- Screws onto an underwater lamp's body and holds its glass. Divers' gloves or wet hands must be able to turn it. 100 a year.
- Datum: the front face of the body's collar, 33 across.
- The body has an M28 × 1 thread from 2 to 11 mm ahead of the datum. From 12 mm on it is plain and 26 across, up to the glass.
- The glass is 26 across; its front face lies 25 mm ahead of the datum. A nylon cushion, 22 × 26 × 0.5, lies on it.
- The glass must be pressed home on an O-ring behind it, whatever the tolerances in length.
- Outside pressure of up to 15 bar pushes the glass onto the body, not onto this part.
- At least 20 mm of the glass stays open for light.
- Wet all over, in sea water.

Pressure holds the glass in service, so this part only has to press it home and protect its edge. It is turned from 6061, threaded inside, parted off and hard anodised against the sea.

The lip comes to rest on the cushion, 25.5 mm ahead of the collar. The rear edge then stops 0.6 mm short of the collar. That gap makes sure the head bottoms on the glass and never on the body. The lip is 3.5 mm thick and leaves 22 mm open for the beam.

A 26.4 mm bore centres the glass. Behind it the M28 × 1 thread is 12.4 mm long, with a relief for the threading tool.

The outside swells from 34 mm at the rear to a 40 mm rim. There 24 flutes, 0.7 mm deep, give wet fingers a hold. They are milled into the rim only; the taper behind stays smooth.

The model, in build123d:

```python
"""Lamp head. z runs forward from the rear face of the lamp's body; the datum, the front face of its collar, lies at z = 43."""

from build123d import *

LAMP_D = 28
LAMP_HEAD_D = 40
LAMP_L = 72
LAMP_JOINT = 43
GLASS_Z = 64
GLASS_D = 26
GLASS_T = 4
BEZEL_D, CUSHION_T = 22, 0.5
HEAD_Z, LIP_Z = LAMP_JOINT + 0.6, GLASS_Z + GLASS_T + CUSHION_T  # the head stops on the cushion, short of the collar
HEAD_SECTION = [(LAMP_D, HEAD_Z), (34, HEAD_Z, 0.4), (34, 48, -20), (LAMP_HEAD_D - 2, 66), (LAMP_HEAD_D, 67), (LAMP_HEAD_D, LAMP_L, 1), (BEZEL_D, LAMP_L, 0.6), (BEZEL_D, LIP_Z), (GLASS_D + 0.4, LIP_Z), (GLASS_D + 0.4, 58), (LAMP_D, 58)]
HEAD_RELIEF = (LAMP_D - 1, LAMP_D + 0.4, 56, 2)
FLUTES, FLUTE_D, FLUTE_R = 24, 3, 20.8


def half_section(points):
    """The sketch that a turned piece is revolved from."""
    with BuildSketch(Plane.XZ) as sketch:
        with BuildLine():
            Polyline(*[(p[0] / 2, p[1]) for p in points], close=True)
        make_face()
        for d, z, *edge in points:
            if edge:
                corner = sketch.vertices().sort_by_distance((d / 2, z, 0))[0]
                chamfer(corner, edge[0]) if edge[0] > 0 else fillet(corner, -edge[0])
    return sketch.sketch


def groove_section(groove):
    d0, d1, z, width = groove
    return half_section([(d0, z), (d1, z), (d1, z + width), (d0, z + width)])


def turned(section, *grooves):
    with BuildPart() as piece:
        revolve(half_section(section), Axis.Z)
        for groove in grooves:
            revolve(groove_section(groove), Axis.Z, mode=Mode.SUBTRACT)
    return piece.part


with BuildPart() as head:
    add(turned(HEAD_SECTION, HEAD_RELIEF))
    with PolarLocations(FLUTE_R, FLUTES):
        Cylinder(FLUTE_D / 2, 2 * LAMP_L, mode=Mode.SUBTRACT)

result = head.part
```
